We need the puppy's collar, which also brakes its turning head. Measure from the neck axis, with z = 0 at the torso's top.

The torso has a round deck, 13 mm in radius. Its face is at z = 1.8 at the rim and rises 2° toward the neck. A key at the back of the rim is 2 mm wide, reaches out to radius 13.6 and ends at z = 1.7. Above the deck the neck carries a lug of 8 mm radius, and the collar has to pass over it in assembly. The head's underside is at z = 3.0 at radius 4.6 and rises 2° outward.

The head turns 30° each way by hand and should stay put, with roughly 50 N mm of friction. The collar itself must not turn. It should read as a dog's collar from the front. Indoor toy, 100,000 a year.

The space between deck and head is about 1.3 mm, and two hard faces there would either rattle or jam. I make the collar in soft TPE, injection moulded, with a web that lies on the deck and a rounded band outside it, 14.8 mm in radius and 2.9 mm high.

The web alone stays clear of the head. Four round pips on a 9.6 mm radius do the braking: they stand 0.3 mm higher than the head's underside there, so they are always squeezed. Small pips keep the contact at a known radius; the 50 N mm must be measured on mouldings.

The hole's radius is 8.2 mm, so the 8 mm lug passes. A 2.1 mm keyway at the back takes the key, so the head slides on the pips while the collar stands still. A fine groove, 0.5 mm wide, marks the buckle in front. The band's crest is the parting line, so both sides leave the mould freely.

The part in build123d (millimetres):

```python
"""Collar."""

import math
from build123d import *

PLAY = 0.1  # a side, between mouldings
NECK_CONE = 2  # degrees: faces square to the neck are cones, so that they leave the mould
DECK_R, DECK_Z = 13, 1.8
NECK_R = 4.6
HEAD_SEAT_Z = 3.0
COLLAR_R, COLLAR_H, COLLAR_HOLE_R, BUCKLE_W = 14.8, 2.9, 8.2, 0.5
PIPS, PIP_R, PIP_CIRCLE_R, PIP_SQUEEZE = 4, 1.2, 9.6, 0.3  # soft pips that brake the head with about 50 N mm
COLLAR_KEY_W, COLLAR_KEY_H = 2, 0.6
CENTRED_UP = (Align.CENTER, Align.CENTER, Align.MIN)


def slope(degrees):
    return math.tan(math.radians(degrees))


cone, inner = slope(NECK_CONE), DECK_R + PLAY
pip_top = HEAD_SEAT_Z + (PIP_CIRCLE_R - NECK_R) * cone + PIP_SQUEEZE
with BuildPart() as collar:
    with BuildSketch(Plane.XZ):
        with BuildLine():
            Polyline((inner + 0.5, 0), (inner, 0), (inner, DECK_Z), (COLLAR_HOLE_R, DECK_Z + (inner - COLLAR_HOLE_R) * cone), (COLLAR_HOLE_R, COLLAR_H), (inner + 0.5, COLLAR_H))
            ThreePointArc((inner + 0.5, COLLAR_H), (COLLAR_R, COLLAR_H / 2), (inner + 0.5, 0))
        make_face()
    revolve(axis=Axis.Z)
    with Locations((0, 0, pip_top - PIP_R)):
        with PolarLocations(PIP_CIRCLE_R, PIPS, start_angle=180 / PIPS):
            Sphere(PIP_R, arc_size1=0, align=CENTRED_UP)
    # keyway at the back, buckle line at the front
    with Locations((0, DECK_R, -1)):
        Box(COLLAR_KEY_W + PLAY, 2 * COLLAR_KEY_H + PLAY, DECK_Z + 1 - PLAY / 2, align=CENTRED_UP, mode=Mode.SUBTRACT)
    with BuildSketch(Plane.YZ):
        with BuildLine() as band:
            ThreePointArc((-inner - 0.5, COLLAR_H), (-COLLAR_R, COLLAR_H / 2), (-inner - 0.5, 0))
        SlotArc(band.line.edge(), BUCKLE_W)
    extrude(amount=BUCKLE_W / 2, both=True, mode=Mode.SUBTRACT)

result = collar.part
```
